When a filter cartridge is unscrewed, its water inlet has to shut by itself. This part is the moving valve, and it carries a 4 x 1.5 O-ring.

Datum: top face of the plate it seats in, z = 0. The plate has a 4.5 mm hole that opens in a cone to 8 mm over the top 2.5 mm. Above it is a well, 11 mm in bore, closed at z = 11.5. A spring 5 mm across pushes down from there and is 8 long with the valve open. Below, the cartridge's flat-ended neck turns and rises to z = -9 at home, where the valve must stand 1.5 open.

Water comes from above at up to 6.9 bar, and a new cartridge may be fitted with that pressure on. The ring must not be washed off. Cold drinking water, two valves per unit, 100,000 a year.

Acetal suits a part that slides in its well and rubs on a turning neck. It is injection moulded, parted under the head, with two jaws for the groove.

The stem ends 10.5 mm below the head, which gives the 1.5 lift with the neck at home. It is only 2.2 mm thick at the tip, so the 4.5 hole stays mostly open to water. Pressure on the ring's 7 mm circle is 0.69 × π × 3.5² = 27 N, or 7 MPa of plain compression in the stem. The turning neck also drags the tip sideways: at a friction of 0.2 that is 5.4 N, 7.2 mm below the place where the stem leaves the lip's cone, 2.35 mm thick. This bends it with 5.4 × 7.2 / (π × 2.35³ / 32) = 31 MPa, so it bears about 37 MPa in all, against some 65 MPa at which acetal yields. The tip is rounded.

The O-ring lies in a groove between the head and a small lip of 2.65 mm radius. With the valve open, the gap from lip to cone is about 0.9 mm, less than the 1.5 cord, so the flow cannot carry the ring away. The head is 8.4 mm across, wider than the cone's mouth, and stops on the plate before the ring is overcrushed.

Crossed fins, 10.6 mm across, guide it in the well. The space in their middle centres the spring.

The model, in FreeCAD:

```python
"""Inlet poppet. Its O-ring lies in a groove under the head; the stem reaches down to the cartridge's neck, and fins guide it and centre the spring.

z = 0 is the underside of the head, which lies on the plate's top face when the valve is shut and 1.5 above it when open.
FLOOR (that face) and CARBON_TOP (the neck at home) are heights from a level 28 mm below the face.
"""

from math import radians, tan

import FreeCAD as App
import Part
from FreeCAD import Vector

DRAFT = 0.6
PLAY = 0.2
FLOOR = 28
POPPET_FIN = 1.5
SPRING_D = 5
INLET_LIFT = 1.5
INLET_WELL = 11
INLET_STEM = 2.2
INLET_FIN_H = 7
INLET_HUB, INLET_GROOVE, INLET_LIP, INLET_LIP_T = 2.1, 1.5, 2.65, 0.3  # the O-ring can't pass between lip and cone
INLET_HEAD = 4.2
INLET_HEAD_T = 2
CARBON_TOP = 19


def lean(height, angle=DRAFT):
    return abs(height) * tan(radians(angle))


def post(d, root, tip):
    """A drafted boss or core pin, d across at its tip, which points down."""
    height = root - tip
    return Part.makeCone(d / 2, d / 2 + lean(height), height, Vector(0, 0, tip))


tip, lip = CARBON_TOP - FLOOR - INLET_LIFT, -INLET_GROOVE - INLET_LIP_T

x, y = INLET_WELL / 2 - PLAY, POPPET_FIN / 2
x_top, y_top = x - lean(INLET_FIN_H), y - lean(INLET_FIN_H)
# a wedge narrows along Y, so it is stood up along Z
fin = Part.makeWedge(-x, 0, -y, -y_top, -x_top, x, INLET_FIN_H, y, y_top, x_top)
fin = fin.rotated(Vector(0, 0, 0), Vector(1, 0, 0), 90)
fins = fin.fuse(fin.rotated(Vector(0, 0, 0), Vector(0, 0, 1), 90))
fins = fins.cut(post(SPRING_D + 2 * PLAY, INLET_FIN_H, 0))

head = Part.makeCone(0, INLET_LIP, INLET_LIP, Vector(0, 0, lip - INLET_LIP)).multiFuse([
    Part.makeCylinder(INLET_LIP, INLET_LIP_T, Vector(0, 0, lip)),
    Part.makeCylinder(INLET_HUB, INLET_GROOVE, Vector(0, 0, -INLET_GROOVE)),
    Part.makeCylinder(INLET_HEAD, INLET_HEAD_T),
])
poppet = head.multiFuse([fins, post(INLET_STEM, 0, tip)]).removeSplitter()
tip_edge = min(poppet.Edges, key=lambda edge: edge.CenterOfMass.z)
poppet = poppet.makeFillet(0.4, [tip_edge])

result = poppet
Part.show(result)
```
